- Insulating carrier for the two contacts of a 160 A, 690/800 V AC fuse base; 100,000 a year.
- Datum: base centre on the panel; x lengthwise, z up; mm.
- Contacts: tangs 20 wide, undersides z 23, x ±32 to ±44; M3 screws from below at x ±36.2, y ±6; M8 bolt heads below, 13 across flats, x ±50; 10 N·m each.
- Live metal 10 clear of the panel.
- M6 panel screws at x ±12.5, heads 12, 2.5 kN.
- Rail 35 wide, flanges 1 or 1.5; 250 N pull.
- Rail latch at −x, sliding 3: keel 8.4 wide, flanks 11.4 wide at z 1.55 to 3.7, x −15.2 to −21.6 and −26 to −28.4; 4.2 coil at z 3.2 bears at x −37.8; barbs catch at x −39.5; screwdriver enters at x −25.
- Barrier tabs 9 × 1.2 at x ±12.75, y ±16.1; shroud hooks 5.5 × 2 at x ±36.4, y ±13.9; ganging tongues 2.4 at x ±26.

The part must insulate, hold 10 N·m and catch a rail, in quantities that pay for a mould. I choose flame-retardant PBT with 30 % glass, injection moulded, cored from below to 1.8 mm walls so that it cools evenly.

Two platforms carry the contacts on 2.8 mm seats. Cheeks 20.3 mm apart and close 3.3 mm screw holes share the torque, and a cup on each end wall holds two whole flats of the bolt's head, and 0.8 mm of each flat next to them. Wells under the seats keep the screw heads well above the panel.

The counterbore floors are 3.5 mm thick, with pads under them inside the rail's channel. The rail slot is 1.8 mm high, for both flanges. Windows in the deck let the mould form the two fixed hooks, whose 60° wedges lift a thin flange to its seat. A forked slide forms the latch's grooves; gaps in their lips let the latch in, and a post takes the coil and the barbs.

The model, in CadQuery:

```python
"""Body."""

from math import radians, tan
import cadquery as cq

BODY_L, BODY_W, NECK_W = 87.4, 37, 30
DECK_L, DECK_Z, SEAT_Z, CHEEK_Z = 46.4, 16, 23, 25.6
BLOCK_X, BLOCK_W, BLOCK_R, BLEND_R = 28.6, 33.4, 4, 4
SHOULDER_X, HEEL_X, HEEL_Z = 29.5, 40.5, 5
RECESS_IN, RECESS_OUT, LEDGE_Y, LEDGE_T = 4.4, 7, 17, 2
GROOVE_X, GROOVE_W, RIB_Z = 26, 2.6, 2
ARCH_W, ARCH_Z = 8.6, 8
MOUNT_PITCH, MOUNT_D, CBORE_D, CBORE_Z, CBORE_R = 25, 8, 15.5, 9, 1.5
SLOT_X, SLOT_Y, SLOT_L, SLOT_W = 12.75, 16.1, 9.5, 1.5
WINDOW_X, WINDOW_Y, WINDOW = 16.2, 11.7, 4
EYE_X, EYE_Y, EYE_L, EYE_W = 36.4, 13.9, 6, 2.4
SEAT_HOLE_X, SEAT_HOLE_D = 33.7, 5.4
DRAFT, CORE_DRAFT, EDGE_R, PLAY = 1, 0.5, 0.5, 0.15
WALL, ROOF, SEAT_T = 1.8, 2, 2.8  # cored underside
CUP_X, CUP_W, CUP_Z, CUP_T = 47, 14.6, 17, 1.5  # cup for the terminal bolt's head
RAIL_W, RAIL_Z, FOOT_X, LEAD_R = 36, 5.5, 8, 2.5
HOOK_X, HOOK_Z, HOOK_FOOT, WEDGE, PAD_X, PAD_W = 15.5, 3.7, 17.3, 60, 9.3, 13
STUD_X = 50
TANG_W = 20
COLLAR_X = 36.2
COLLAR_Y = 6
KEEL_X = -26
KEEL_W = 8.4
LATCH_Z = 3.2
FLANK_W = 11.4
FLANK_LOW = 1.55
LUG_L = 2.4
GUIDE_W = 14.8
PRY_HOLE_X = -25
PRY_HOLE_D = 5.5
POST_X = -37.8
POST_T = 1.7
POST_W = 5
ARM_T = 1.5
ENTRY = 3.8  # the latch goes in so far ahead of its place, and is pushed back until its barbs snap
COIL_D = 4.2
SCREW_D = 3
HEX_AF = 13
HEAD_H = 5.3
WEDGE_RUN = (RAIL_Z - HOOK_Z) / tan(radians(WEDGE))
CUP_ROOT = BODY_L / 2 - CUP_Z * tan(radians(DRAFT))
MOUNTS = [(x, 0) for x in (-MOUNT_PITCH / 2, MOUNT_PITCH / 2)]


def level(z):
    """A horizontal workplane at height z."""
    return cq.Workplane("XY", origin=(0, 0, z))


def span(x0, x1, width, z, height, taper=0, radius=0):
    """A bar about the centre line, from x0 to x1, that narrows away from z."""
    sketch = cq.Sketch().rect(x1 - x0, width)
    if radius:
        sketch = sketch.vertices().fillet(radius)
    return cq.Workplane("XY", origin=((x0 + x1) / 2, 0, z)).placeSketch(sketch).extrude(height, taper=taper)


def flared(x0, x1, width, z, height, taper=CORE_DRAFT):
    """A bar about the centre line, from x0 to x1 at z, that widens away from there."""
    run = abs(height) * tan(radians(taper))
    return span(x0 - run, x1 + run, width + 2 * run, z + height, -height, taper)


def both_ends(part):
    """The part, and its mirror image at the other end."""
    return part.union(part.mirror("YZ"))


def latch_grooves(length):
    """The room for the latch's flanks, from the rail outward."""
    run = length * tan(radians(CORE_DRAFT))
    return (
        cq.Workplane("YZ", origin=(1 - RAIL_W / 2 - length, 0, (FLANK_LOW + HOOK_Z) / 2))
        .rect(FLANK_W + 2 * PLAY + 2 * run, HOOK_Z - FLANK_LOW + 2 * PLAY + 2 * run)
        .extrude(length, taper=CORE_DRAFT)
    )


def body_form():
    """The body with all that is formed from above, before it is cored."""
    side, neck, r = BODY_W / 2, NECK_W / 2, 0.9
    quarter = [(HEEL_X, BLOCK_W / 2 - 0.3), (SHOULDER_X, side), (SHOULDER_X, neck), (DECK_L / 2, neck),
               (DECK_L / 2, side), (RECESS_OUT, side), (RECESS_IN, neck)]
    half = quarter + [(-x, y) for x, y in reversed(quarter)]
    corners = half + [(-x, -y) for x, y in half]

    block_sketch = (
        cq.Sketch()
        .rect(BODY_L / 2 - BLOCK_X, BLOCK_W)
        .vertices(">X").fillet(BLOCK_R)
        .reset()
        .vertices("<X").fillet(1.5)
    )
    block = (
        cq.Workplane("XY", origin=((BLOCK_X + BODY_L / 2) / 2, 0, 0))
        .placeSketch(block_sketch)
        .extrude(CHEEK_Z, taper=DRAFT)
        .faces(">Z").edges().fillet(EDGE_R)
    )
    # the contact's seat between the cheeks
    block = block.cut(flared(-BODY_L, BODY_L, TANG_W + 2 * PLAY, SEAT_Z, CHEEK_Z - SEAT_Z, DRAFT))
    block = block.edges(cq.selectors.NearestToPointSelector((BLOCK_X, 0, SEAT_Z))).fillet(2 * EDGE_R)

    # the corners between shoulder and deck stay sharp
    face = cq.Face.makeFromWires(cq.Wire.makePolygon([cq.Vector(x, y, 0) for x, y in corners], close=True))
    face = face.fillet2D(r, [v for v in face.Vertices() if abs(v.Y) > neck + 0.1 or abs(v.X) < RECESS_OUT])
    form = (
        cq.Workplane("XY")
        .add(face)
        .extrude(DECK_Z, taper=DRAFT)
        .faces(">Z").edges().fillet(EDGE_R)
    )
    form = form.union(both_ends(block))

    # blend from deck to platform
    front = BLOCK_X + (DECK_Z + BLEND_R) * tan(radians(DRAFT))
    blend = (
        cq.Workplane("XZ", origin=(front, 0, DECK_Z))
        .rect(2 * BLEND_R, 2 * BLEND_R)
        .extrude(neck - 0.8, both=True)
        .cut(cq.Workplane("XZ", origin=(front - BLEND_R, 0, DECK_Z + BLEND_R)).circle(BLEND_R).extrude(neck, both=True))
    )
    form = form.union(both_ends(blend))

    # rounded ribs in the grooves, for the blocks that gang several bases
    for x0, x1 in ((-1.75 * GROOVE_W, -GROOVE_W / 2), (GROOVE_W / 2, 1.75 * GROOVE_W)):
        rib = span(GROOVE_X + x0, GROOVE_X + x1, BLOCK_W - 0.2, RIB_Z, DECK_Z - 2 * RIB_Z, DRAFT, 0.8)
        form = form.union(both_ends(rib))

    # stepped ledges for the same blocks
    ledge = [(RECESS_OUT, LEDGE_Y), (0, LEDGE_Y), (-1, side - 0.3), (-RECESS_OUT - 0.5, side - 0.3),
             (-RECESS_OUT - 0.5, LEDGE_Y), (-RECESS_OUT, LEDGE_Y)]
    form = form.union(
        level(RAIL_Z).polyline(ledge + [(-x, -y) for x, y in ledge]).close().extrude(LEDGE_T, taper=DRAFT)
    )

    # counterbores for the panel screws
    form = form.cut(
        level(DECK_Z)
        .pushPoints(MOUNTS).circle(CBORE_D / 2)
        .extrude(CBORE_Z - DECK_Z, taper=DRAFT)
        .faces("<Z").edges().fillet(CBORE_R)
    )
    # mounting holes, and slots for phase barriers
    form = form.cut(
        level(DECK_Z)
        .pushPoints(MOUNTS).circle(MOUNT_D / 2 + 0.1)
        .extrude(RAIL_Z - DECK_Z, taper=CORE_DRAFT)
    )
    form = form.cut(
        level(DECK_Z)
        .rarray(2 * SLOT_X, 2 * SLOT_Y, 2, 2).rect(SLOT_L, SLOT_W)
        .extrude(RAIL_Z - DECK_Z, taper=CORE_DRAFT)
    )
    # windows over the rail hooks
    form = form.cut(
        level(DECK_Z)
        .pushPoints([(WINDOW_X, WINDOW_Y), (WINDOW_X, -WINDOW_Y)]).rect(WINDOW, WINDOW)
        .extrude(HOOK_Z - DECK_Z, taper=CORE_DRAFT)
    )
    # eyes for terminal shrouds
    form = form.cut(
        level(CHEEK_Z)
        .rarray(2 * EYE_X, 2 * EYE_Y, 2, 2).rect(EYE_L, EYE_W)
        .extrude(-ROOF - 1, taper=CORE_DRAFT)
    )
    # holes in the contacts' seats
    form = form.cut(
        level(SEAT_Z)
        .rarray(2 * COLLAR_X, 2 * COLLAR_Y, 2, 2)
        .circle(SCREW_D / 2 + PLAY)  # as close as the cheeks, so that the screws share the terminal's torque
        .extrude(-SEAT_T, taper=DRAFT)
    )
    form = form.cut(
        level(SEAT_Z)
        .pushPoints([(-SEAT_HOLE_X, 0), (SEAT_HOLE_X, 0)]).circle(SEAT_HOLE_D / 2)
        .extrude(-SEAT_T, taper=DRAFT)
    )
    # a screwdriver reaches the latch from the front
    pry_h = ROOF + BLEND_R
    form = form.cut(
        level(DECK_Z + BLEND_R)
        .pushPoints([(PRY_HOLE_X, 0)]).circle(PRY_HOLE_D / 2 + pry_h * tan(radians(DRAFT)))
        .extrude(-pry_h, taper=DRAFT)
    )

    # the room below the bolts' cups, where the end walls lean inward
    form = form.cut(both_ends(flared(CUP_ROOT, CUP_X, CUP_W, CUP_Z, -CUP_Z)))
    # they hold the bolts' heads
    form = form.union(both_ends(span(CUP_ROOT - WALL, CUP_X, CUP_W, CUP_Z, SEAT_Z - CUP_Z, DRAFT)))
    form = form.union(both_ends(span(CUP_ROOT - WALL, CUP_X, CUP_W, CUP_Z, -CUP_T, 45)))
    head_h = HEAD_H + PLAY
    head = (
        cq.Workplane("XY", origin=(STUD_X, 0, SEAT_Z))
        .polygon(6, HEX_AF + 2 * PLAY + 2 * head_h * tan(radians(CORE_DRAFT)), circumscribed=True)
        .extrude(-head_h, taper=CORE_DRAFT)
    )
    return form.cut(both_ends(head))


rail, well = RAIL_W / 2, BLOCK_X + WALL

# pockets in the underside
pocket_h = DECK_Z - ROOF
wide, narrow = BODY_W / 2 - WALL, NECK_W / 2 - WALL
stepped = [(rail + WALL, -wide), (DECK_L / 2 - WALL, -wide), (DECK_L / 2 - WALL, -narrow), (BLOCK_X, -narrow),
           (BLOCK_X, narrow), (DECK_L / 2 - WALL, narrow), (DECK_L / 2 - WALL, wide), (rail + WALL, wide)]
outer_pocket = (
    cq.Workplane("XY")
    .placeSketch(cq.Sketch().polygon(stepped + stepped[:1]).vertices().fillet(0.7))
    .extrude(pocket_h, taper=CORE_DRAFT)
)
core = (
    span(WALL - FOOT_X, FOOT_X - WALL, 2 * narrow, 0, pocket_h, CORE_DRAFT, 0.7)
    .union(both_ends(span(FOOT_X, rail, 2 * wide, 0, pocket_h, CORE_DRAFT, 0.7)))
    .union(both_ends(outer_pocket))
    .faces(">Z").edges().fillet(EDGE_R)
)
# deep wells keep the live screw heads from the panel
core = core.union(
    both_ends(span(well, BODY_L / 2 - WALL, BLOCK_W - 2 * WALL, 0, SEAT_Z - SEAT_T, DRAFT, BLOCK_R - WALL))
)
# hollows in the cheeks
core = core.union(
    level(SEAT_Z - SEAT_T)
    .rarray(2 * EYE_X, 2 * (EYE_Y - EYE_W / 4), 2, 2).rect(EYE_L + 2, EYE_W)
    .extrude(CHEEK_Z - ROOF - SEAT_Z + SEAT_T, taper=DRAFT)
)
# bosses round the counterbores
boss_h = pocket_h - RAIL_Z
core = core.cut(
    level(pocket_h)
    .pushPoints(MOUNTS).circle(CBORE_D / 2 + WALL - 0.2 + boss_h * tan(radians(CORE_DRAFT)))
    .extrude(-boss_h, taper=CORE_DRAFT)
)
# two ribs guide the latch, and carry the panel screw's clamp
guide_in, guide_out = (KEEL_W + 3 * PLAY) / 2, GUIDE_W / 2
guide = flared(-well + 1, -rail - 1, guide_out - guide_in, 0, pocket_h)
for y in (-(guide_in + guide_out) / 2, (guide_in + guide_out) / 2):
    core = core.cut(guide.translate((0, y, 0)))

body = body_form().cut(core)

# notches for the rail's flanges, and the raised ends
lean = RAIL_Z * tan(radians(DRAFT))
for points in (
    [(FOOT_X - lean, 0), (rail + lean, 0), (rail, RAIL_Z), (FOOT_X, RAIL_Z)],
    [(SHOULDER_X, 0), (BODY_L, 0), (BODY_L, HEEL_Z), (HEEL_X, HEEL_Z)],
    [(0, 0), (RECESS_IN, 0), (RECESS_IN - lean, RAIL_Z), (0, RAIL_Z)],
):
    notch = cq.Workplane("XZ").polyline(points).close().extrude(BODY_W, both=True)
    body = body.cut(both_ends(notch))
# a round corner leads the rail in
lead_x = -rail - lean - LEAD_R
body = body.cut(
    cq.Workplane("XZ", origin=(lead_x, 0, 0))
    .rect(2 * LEAD_R, LEAD_R, centered=False)
    .extrude(BODY_W, both=True)
    .cut(cq.Workplane("XZ", origin=(lead_x, 0, LEAD_R)).circle(LEAD_R).extrude(BODY_W + 1, both=True))
)

# arches in the end walls
arch_foot = (ARCH_W + 0.4) / 2
arch_top = arch_foot - ARCH_Z * tan(radians(2 * DRAFT))
arch = (
    cq.Workplane("YZ", origin=(BODY_L / 2, 0, 0))
    .polyline([(-arch_foot, 0), (arch_foot, 0), (arch_top, ARCH_Z), (-arch_top, ARCH_Z)]).close()
    .extrude(BLOCK_R, both=True)
    .edges("|X").edges(">Z").fillet(2)
)
body = body.cut(both_ends(arch))

# fixed rail hooks
hook = (
    span(HOOK_X, rail + 1, WINDOW - 0.4, HOOK_Z, -HOOK_Z, DRAFT)
    .faces("<X").edges("<Z or >Z").chamfer(0.7)
)
# wedges lift the flange to its seat
wedge = (
    cq.Workplane("XZ")
    .polyline([(HOOK_FOOT, HOOK_Z), (HOOK_FOOT + WEDGE_RUN, HOOK_Z), (HOOK_FOOT + WEDGE_RUN, RAIL_Z)]).close()
    .extrude(WINDOW / 2 - 0.2, both=True)
)
for y in (WINDOW_Y, -WINDOW_Y):
    body = body.union(hook.translate((0, y, 0))).union(wedge.translate((0, y, 0)))

# pads carry the panel screws' clamp, inside the rail's channel
pads = both_ends(span(FOOT_X - WALL / 2, PAD_X, PAD_W, RAIL_Z, -RAIL_Z, DRAFT)).cut(
    cq.Workplane("XY")
    .pushPoints(MOUNTS).circle(MOUNT_D / 2 + PLAY + lean)
    .extrude(RAIL_Z, taper=DRAFT)
)
body = body.union(pads)

# the latch's guideway
body = body.cut(span(-well - 1, 1 - rail, KEEL_W + 4 * PLAY, 0, RAIL_Z, CORE_DRAFT))
body = body.cut(latch_grooves(well - rail + 2))
# gaps in the grooves' lips let the latch's lugs in
body = body.cut(
    span(KEEL_X + ENTRY - LUG_L - PLAY, KEEL_X + ENTRY + PLAY, FLANK_W + 2 * PLAY, 0, FLANK_LOW)
)

# a post seats the coil and stops the latch both ways
post_z = LATCH_Z - COIL_D / 2
post_h = SEAT_Z - SEAT_T - post_z
post = flared(POST_X - POST_T, POST_X, POST_W, post_z, post_h).union(
    flared(WALL - BODY_L / 2, POST_X, ARM_T, post_z, post_h)
)
body = body.union(post)

result = body
```
